The front end of a small tracked vehicle's lower hull needs a closing piece that also carries the front of the upper shell. Measure from the middle axle, centreline and ground. The tub ends open at x -68; it is 70 wide outside and 65.2 inside, from height 10 to 53, with an M3 hole in each side wall at x -63.5, height 40, and a sill inside up to height 22.6. The upper shell rests at height 53, reaches forward to x -89.2 where it is 80 wide, and is screwed from above with two M3 at x -73.5, 26 out, onto faces at height 73. The tracks reach x -96. A chair leg between them may strike the nose at 0.5 m/s with 1.2 kg behind it, 0.15 J. Fifty a year, used indoors.

One PLA print, floor on the bed, does the closing and the carrying. The shell is 2 mm thick in front and below and 2.4 at the sides, in line with the tub. Its front slopes up from the floor and stays behind the tracks, so a flat wall meets them first; the blow from a chair leg is left to a test.

Two tabs, 5 thick, enter the tub with 0.2 of clearance above the sill and hold the nuts for the side screws. Two towers rise 20 above the rim to the upper shell's screws, with nuts that slide in from the side. They stand inboard of the walls, so sloping corbels carry them and the printer needs no supports there.

A lip 1.5 thick and 80 wide runs under the upper shell's front edge. It overhangs the front and both sides, and only there do I accept supports.

CAD program (build123d, mm):

```python
"""Nose underside."""

from build123d import *

M3_HOLE = 3.4
NUT_HEX = 2.4
NUT_POCKET = 5.7
NUT_SLOT_T = 4.4
FIT = 0.2
WALL = 2
LAYER = 0.2
SKIRT_Z = 53
DECK_Z = 82
BROW = (-80.4, 75.2)
NOSE_Y = 40
DECK_SCREW_Y = 26
FRONT_SCREW = (-73.5, 75.6)
PAD_T = 2.6
TUB_Y, TUB_WALL, TUB_FRONT, FLOOR_Z = 35, 2.4, -68, 10
TUB_IN = TUB_Y - TUB_WALL
TOWER_W, NUT_ROOF, TOWER_HOLE = 10, 2.4, 9.6
LIP_X, LIP_T = -90.7, 1.5
NOSE_SIDE = [(TUB_FRONT, FLOOR_Z), (-74, FLOOR_Z), (-83.5, 26), (-83.5, 45), (LIP_X + LIP_T, SKIRT_Z - LIP_T), (LIP_X + LIP_T, SKIRT_Z), (TUB_FRONT, SKIRT_Z)]
NOSE_SCREW, NOSE_TAB_T = (-63.5, 40), 5
X, Y, Z = Vector(1, 0, 0), Vector(0, 1, 0), Vector(0, 0, 1)
CUT = Mode.SUBTRACT
FOOT = (Align.CENTER, Align.CENTER, Align.MIN)


def facing(point, way, across=None):
    """A place at point whose z runs along way."""
    way = Vector(way)
    return Location(Plane(point, across or (Y if abs(way.X) > 0.9 else X), way))


def block(xs, ys, zs, mode=Mode.ADD):
    with Locations((sum(xs) / 2, sum(ys) / 2, sum(zs) / 2)):
        Box(*(abs(b - a) for a, b in (xs, ys, zs)), mode=mode)


def bore(point, way, d, depth, lead=0):
    """A hole from point along way, with a lead-in at its mouth."""
    with Locations(facing(point, way)):
        Cylinder(d / 2, depth, align=FOOT, mode=CUT)
        if lead:
            Cone(d / 2 + lead, d / 2, lead, align=FOOT, mode=CUT)


def outline(plane, points, inset=0):
    with BuildSketch(plane) as sketch:
        Polygon(*points, align=None)
        if inset:
            offset(amount=-inset, kind=Kind.INTERSECTION)
    return sketch.sketch


def hexagon(place, flats, tail=0):
    """A hexagon with its corners along x; a tail opens it into a slot toward +x."""
    with BuildSketch(Plane(place)) as sketch:
        RegularPolygon(flats / 2, 6, major_radius=False)
        if tail:
            Rectangle(tail, flats, align=(Align.MIN, Align.CENTER))
    return sketch.sketch


def nut_pocket(place, depth):
    """Room for an M3 nut that goes in along the screw; place is the face that it bears on."""
    extrude(hexagon(place, NUT_POCKET), amount=depth, mode=CUT)


def nut_slot(place, length):
    """Room for an M3 nut that slides in from the side, along the x of place."""
    extrude(hexagon(place, NUT_POCKET, length), amount=NUT_SLOT_T, mode=CUT)


def bridge(point, up, span, hole=M3_HOLE, across=None):
    """Two steps, a layer high each, in the ceiling of a pocket: the printer bridges them round the hole."""
    with Locations(facing(point, up, across)):
        Box(span, hole, LAYER, align=FOOT, mode=CUT)
        Box(hole, hole, 2 * LAYER, align=FOOT, mode=CUT)


def prism(plane, points, half, inset=0, mode=Mode.ADD):
    extrude(outline(plane, points, inset), amount=half, both=True, mode=mode)


def tower_nuts(x, top):
    return [facing((x, s * DECK_SCREW_Y, top - NUT_ROOF), -Z, -s * Y) for s in (-1, 1)]


FRONT_TOP = FRONT_SCREW[1] - PAD_T
NOSE_NUTS = [facing((NOSE_SCREW[0], s * (TUB_IN - FIT - NOSE_TAB_T + NUT_HEX), NOSE_SCREW[1]), -s * Y, Z) for s in (-1, 1)]


def towers(x, top, start, end, bottom, outside=TUB_IN):
    """A column on each wall that carries a nut for a screw from above."""
    for side, place in zip((-1, 1), tower_nuts(x, top)):
        block((start, end), (side * (DECK_SCREW_Y - TOWER_W / 2), side * outside), (bottom, top))
        nut_slot(place, TOWER_W)
        bridge(place.position, Z, NUT_POCKET)
        bore((x, side * DECK_SCREW_Y, top), -Z, M3_HOLE, TOWER_HOLE, 0.3)


tab = TUB_IN - FIT
with BuildPart() as nose:
    prism(Plane.XZ, NOSE_SIDE, TUB_Y)
    block((LIP_X, BROW[0]), (-NOSE_Y, NOSE_Y), (SKIRT_Z - LIP_T, SKIRT_Z))
    prism(Plane.XZ, NOSE_SIDE[1:5] + [(LIP_X + LIP_T, DECK_Z), (0, DECK_Z), (0, FLOOR_Z)], TUB_IN, WALL, CUT)
    towers(FRONT_SCREW[0], FRONT_TOP, FRONT_SCREW[0] - TOWER_W / 2, TUB_FRONT, SKIRT_Z - 3)
    for side, place in zip((-1, 1), NOSE_NUTS):
        # A corbel carries the tower, and a tab enters the tub
        corbel = [(side * y, z) for y, z in ((TUB_IN, SKIRT_Z - 3), (DECK_SCREW_Y - TOWER_W / 2, SKIRT_Z - 3), (tab - NOSE_TAB_T, 43), (tab - NOSE_TAB_T, 28), (TUB_IN, 22))]
        extrude(outline(Plane.YZ.offset(TUB_FRONT), corbel), amount=FRONT_SCREW[0] - TOWER_W / 2 - TUB_FRONT, dir=X)
        tip = NOSE_SCREW[0] + 5
        prism(Plane.XZ.offset(-side * (tab - NOSE_TAB_T / 2)), [(TUB_FRONT, 28), (tip, 37.5), (tip, 44), (tip - 2, 46), (TUB_FRONT, 46)], NOSE_TAB_T / 2)
        nut_pocket(place, NUT_HEX)
        bore((NOSE_SCREW[0], side * tab, NOSE_SCREW[1]), -side * Y, M3_HOLE, NOSE_TAB_T)

result = nose.part
```
